A toy gripper's hard plastic jaws need a soft, grippy facing that lets them hold a 100 g object with about 5 N on each side. The jaw's face is flat, 29.5 mm long from the tip and 11.4 mm high; when shut, the bare faces stand 2.1 mm apart at the tips and lean 3 degrees open towards the heel. It is used indoors and fitted at home without a glue pot, and 100,000 pieces are needed a year.

Foam tape brings its own adhesive, so the child only peels and presses. It is cut on a steel-rule die, which needs nothing but a flat outline.

Thickness follows from the gap. Two pads of 1.5 mm make 3 mm in a space of 2.1 mm, so each is squeezed by about 0.4 mm at the tip and the gripper shuts on thin things too. Two 1 mm pads would leave the tips just apart.

The pad is 26 x 10 mm, a little smaller than the face all round, so that no edge hangs over to be peeled off. The corners are rounded by 1 mm for the same reason. The height follows from a child's hand, which easily strays by half a millimetre: 11 mm on a face of 11.4 mm would leave only 0.2 mm above and below, and an edge could hang over after all. 10 mm leaves 0.7 mm on each side. With a friction of 0.3, two pads at 5 N hold 3 N, three times the object's weight.

CAD program (FreeCAD, mm):

```python
"""Finger pad."""

import FreeCAD as App
import Part
from FreeCAD import Vector

PAD, PAD_CORNER = (26, 10, 1.5), 1  # the height leaves a child's hand 0.7 mm to stray on the jaw's face


def make_finger_pad():
    foam = Part.makeBox(*PAD, Vector(0, -PAD[1] / 2, 0))
    corners = [
        e for e in foam.Edges
        if abs(e.Vertexes[0].X - e.Vertexes[1].X) < 1e-6
        and abs(e.Vertexes[0].Y - e.Vertexes[1].Y) < 1e-6
    ]
    return foam.makeFillet(PAD_CORNER, corners)


result = make_finger_pad()
Part.show(result)
```
